- The sliding half of a door closer's adjustable forearm, up to 308 mm long between its end pivots.
- Datum: the axis of a 4 mm cross rivet. The rivet holds this part between two clip legs, 3 mm apart, whose round ends reach 5.5 mm from its axis.
- A pivot pin lies 16 mm behind the rivet and square to it. Its bushes reach 6.5 mm from the pin's axis.
- Two bracket walls, 15.1 mm apart along the pin, run to about 7 mm past the rivet. The rod must tilt at least 6° either way between them.
- The other end screws into an M8 × 1.25 thread whose mouth lies 60 to 140 mm from the rivet, as the fitter sets it. At least 10 mm must be engaged. Behind the thread the bore is 8.4 mm wide for 11.5 mm, then 9 mm.
- A lock nut 6.8 mm high sits against the mouth at every setting.
- 400 N, push and pull. Black, indoors, 200,000 a year.

The settings fix the thread. At 60 mm the nut must still be on it, so it starts 52.5 mm from the rivet. At 140 mm another 10 mm must be engaged, so it runs 100 mm, to 152.5.

It is made from C10C wire. The plain shank is 7.1 mm, the blank size for rolling M8, so the thread is rolled with no turning first. Under a push the thread's 6.47 mm core decides: over 308 mm it buckles at about 1,800 N, against 400.

The eye is pressed flat to 3 mm, to fit between the legs, and is 10 mm wide with a round nose. Beside the 4.1 mm rivet hole the stress is 400 / (5.9 × 3) = 23 MPa. The narrow eye and shank let the rod tilt about 24° before it touches a wall. A 0.6 mm chamfer at the tip starts the thread. The rod is chemically blackened, since its thread shows, then painted with the thread masked.

CAD program (CadQuery, mm):

```python
"""Rod. Along z, with the rivet hole along y at the origin."""

import math

import cadquery as cq

RIVET_HOLE = 4.1
THREAD_D = 8
TUBE_WALL = 1.5
FLAT_BACK = 6
SHANK_D, SHANK_L = 7.1, 52.5  # the rolling blank of M8 6g; length from the rivet to the thread
THREAD_L = 100
PADDLE_W, PADDLE_TAPER = 10, 2.5
CHAMFER = 0.6
FLAT_T = 2 * TUBE_WALL
ROD_TIP = SHANK_L + THREAD_L

eye_r, shoulder = PADDLE_W / 2, FLAT_BACK + PADDLE_TAPER
eye_mid = eye_r * math.sqrt(0.5)

flats = (
    cq.Workplane("XY", origin=(0, 0, shoulder))
    .rarray(1, FLAT_T + PADDLE_W, 1, 2)
    .rect(PADDLE_W, PADDLE_W)
    .extrude(-(shoulder + eye_r))
)
rivet_hole = cq.Workplane("XZ").circle(RIVET_HOLE / 2).extrude(PADDLE_W / 2, both=True)

rod = (
    cq.Workplane("XZ")
    .moveTo(0, -eye_r)
    .threePointArc((eye_mid, -eye_mid), (eye_r, 0))
    .lineTo(eye_r, FLAT_BACK)
    .lineTo(SHANK_D / 2, shoulder)
    .lineTo(SHANK_D / 2, SHANK_L)
    .lineTo(THREAD_D / 2, SHANK_L)
    .lineTo(THREAD_D / 2, ROD_TIP - CHAMFER)
    .lineTo(THREAD_D / 2 - CHAMFER, ROD_TIP)
    .lineTo(0, ROD_TIP)
    .close()
    .revolve(360, (0, 0, 0), (0, 1, 0))
    .cut(flats)
    .cut(rivet_hole)
)

result = rod
```
